To turn a small robot's camera head from side to side, a motor in the head rolls its pinion round a gear that stands still on the neck. The gear sits on a steel post ground to 4.03 mm. It rests on the neck bracket, and the head's floor turns 10 mm above the bracket. The floor's bronze bush has a flange under it, 7 mm across and 0.3 mm thick, which turns on the gear's top face and carries the head. The pinion has 17 teeth of module 0.5 at 20 degrees, is 2 mm wide, lies from 7.7 to 9.7 mm above the bracket, and runs 9 mm from the post's axis. The head turns 80 degrees each way with up to 0.15 N m, indoors, on a film of grease. A bundle of leads is tied round the post's foot. Only five are needed a year.

A centre distance of 9 mm at module 0.5 leaves 36 teeth for the pair, so the gear has 19 against the pinion's 17.

The teeth have to stand 7.7 mm above the bracket. Gear and spacer are therefore one piece: a plain hub 6.6 mm across and 7.7 long, with 2 mm of teeth on top. That leaves 0.3 mm under the turning floor, which the bush's flange fills; it runs on the flat top of the gear, inside the 8.25 mm circle of the tooth roots. The smooth hub suits the tie round the leads.

The bore is 4.02 mm, pressed on to the 4.03 mm post over its whole 9.7 mm. At a friction of 0.12, 0.15 N m needs only about 5 MPa of pressure, so no key or screw is needed. A plain 4.00 mm bore would be too tight: 0.03 mm would put about 550 MPa of hoop stress into the hub's 1.3 mm wall, and the brass yields near 300. The 0.01 mm that is left still gives about 85 MPa of pressure, at 185 MPa of hoop stress. An ordinary H7 tolerance, 0.012 mm, could lose that grip, so each bore is reamed to between 0.007 and 0.013 mm under its own post.

The tooth force is 0.15 / 4.75 mm = 32 N, which makes roughly 100 MPa at the roots. Brass bears that and runs well against a steel pinion. The blank is turned and then hobbed all round, which is simpler than cutting a sector.

The part in build123d (millimetres):

```python
"""Pan gear. z = 0 is the underside of its teeth, 7.7 mm above the neck bracket; the hub reaches down to the bracket."""

from math import acos, cos, degrees, pi, radians, sin, tan
from build123d import *

TILT_Z = 213.5
LEAD = 0.3                       # lead-in of seats and shaft ends
BORE_D = 4.02                    # reamed 0.01 under the post on to which it is pressed
BOSS_T = 0.3                     # room for the bush's flange, between the gear and the head's floor
MODULE, PRESSURE_ANGLE, BACKLASH = 0.5, 20, 0.02      # the teeth of each gear are so much thinner
NECK_TEETH = 19
GEAR_W = 2
NECK_R = 3.3
NECK_TOP = 4
HEAD_Z = 227.5
PAN_GEAR_L = HEAD_Z - BOSS_T - TILT_Z - NECK_TOP
CUT = Mode.SUBTRACT
UP = (Align.CENTER, Align.CENTER, Align.MIN)
Z = Vector(0, 0, 1)


def boss(d, at, along, length, mode=Mode.ADD):
    with Locations(Plane(at, z_dir=along)):
        Cylinder(d / 2, length, align=UP, mode=mode)


def drill(d, at, along, depth):
    boss(d, at, along, depth, CUT)


def sink(d, at, along, depth=1.2):
    """A 90 degree countersink or lead-in, d across at its mouth."""
    with Locations(Plane(at, z_dir=along)):
        Cone(d / 2, d / 2 - depth, depth, align=UP, mode=CUT)


def seat(d, at, along, depth, through=False):
    """A reamed bore with a lead-in, at both ends if it goes through."""
    drill(d, at, along, depth)
    sink(d + 2 * LEAD, at, along, 2 * LEAD)
    if through:
        sink(d + 2 * LEAD, Vector(at) + along * depth, -along, 2 * LEAD)


def turned(*points):
    """Revolves an outline of (radius, z) about z."""
    with BuildSketch(Plane.XZ) as outline:
        Polygon(*points, align=None)
    revolve(outline.sketch, Axis.Z)


def turn(point, angle):
    a = radians(angle)
    return point[0] * cos(a) - point[1] * sin(a), point[0] * sin(a) + point[1] * cos(a)


def half_tooth(teeth, radius):
    """Half the angle that an involute tooth takes at this radius."""
    pitch_r, angle = MODULE * teeth / 2, radians(PRESSURE_ANGLE)
    here = acos(min(1, pitch_r * cos(angle) / radius))
    return (MODULE * pi / 2 - BACKLASH) / (2 * pitch_r) + tan(angle) - angle - tan(here) + here


def spur_outline(teeth):
    """Involute teeth, the first on +x."""
    pitch_r = MODULE * teeth / 2
    floor, root, tip = pitch_r - 1.25 * MODULE, pitch_r - MODULE, pitch_r + MODULE
    foot = max(root, pitch_r * cos(radians(PRESSURE_ANGLE)))
    with BuildSketch() as wheel:
        with BuildLine():
            for k in range(teeth):
                def on(r, side, k=k):
                    return turn((r, 0), 360 * k / teeth + side * degrees(half_tooth(teeth, r)))
                for side in (-1, 1):
                    ThreePointArc(on(foot, side), on(pitch_r, side), on(tip, side))
                    if foot > root:
                        Line(on(root, side), on(foot, side))
                ThreePointArc(on(tip, -1), on(tip, 0), on(tip, 1))
                ThreePointArc(on(root, 1), on(floor, 0, k + 0.5), on(root, -1, k + 1))
        make_face()
    return wheel.sketch


hub_d = 2 * NECK_R
hub_l = PAN_GEAR_L - GEAR_W
shoulder_d = 0

with BuildPart() as gear:
    extrude(spur_outline(NECK_TEETH), GEAR_W)
    turned((0, 0), (hub_d / 2, 0), (hub_d / 2, LEAD - hub_l), (hub_d / 2 - LEAD, -hub_l), (0, -hub_l))
    if shoulder_d:
        boss(shoulder_d, (0, 0, 0), -Z, BOSS_T)
    seat(BORE_D, (0, 0, -hub_l), Z, hub_l + GEAR_W, through=True)

result = gear.part
```
